The belts of a spindle beam run inside a sheet hood, and whenever the spindle spacing changes the setter reaches the idlers through an opening in the hood's rear wall; design what closes it, so that it comes off only with a tool. The opening is 1,260 x 162 mm with 20 mm corners, and from its centre the 2 mm wall reaches 104 mm down and 142 mm up, while the motors behind the wall begin 672 mm to either side. The hood shakes lengthwise with up to 8.5 m/s² in wood dust, and 150 machines are built a year.

A flat sheet is enough, because the hood's wall supports it all round. I cut it by laser from 1.5 mm DC01, 1,310 x 202 mm, and powder coat it. It overlaps the opening by 25 mm at the ends and 20 mm above and below, and still passes the motors with 17 mm to spare at each end.

Eight 4.5 mm holes for M4 screws stand in two rows, 430 mm apart lengthwise and 182 mm in height. They lie outside the opening, so the nuts for the screws can sit in the hood's wall, and the cover stays a fixed guard that needs a key.

The sheet weighs 1,310 x 202 x 1.5 x 7.85e-6 = 3.1 kg, which one person can lift off. Shaking puts 3.1 x 8.5 = 26 N on it, about 3 N a screw.

The part in CadQuery (millimetres):

```python
"""Belt cover."""

import cadquery as cq

CLEAR = {3: 3.4, 4: 4.5, 5: 5.5, 6: 6.6, 8: 9, 10: 11, 12: 13.5, 16: 18}

BELT_HATCH = (1260, 162)
BELT_COVER_SCREWS = (430, 182, 4, 2)  # pitch along x and z, count along x and z
THIN = 1.5

result = (
    cq.Workplane("XZ")
    .rect(BELT_HATCH[0] + 50, BELT_HATCH[1] + 40)
    .extrude(-THIN)
    .edges("|Y")
    .fillet(6)
    .faces("<Y")
    .workplane(origin=(0, 0, 0))
    .rarray(*BELT_COVER_SCREWS)
    .hole(CLEAR[4])
)
```
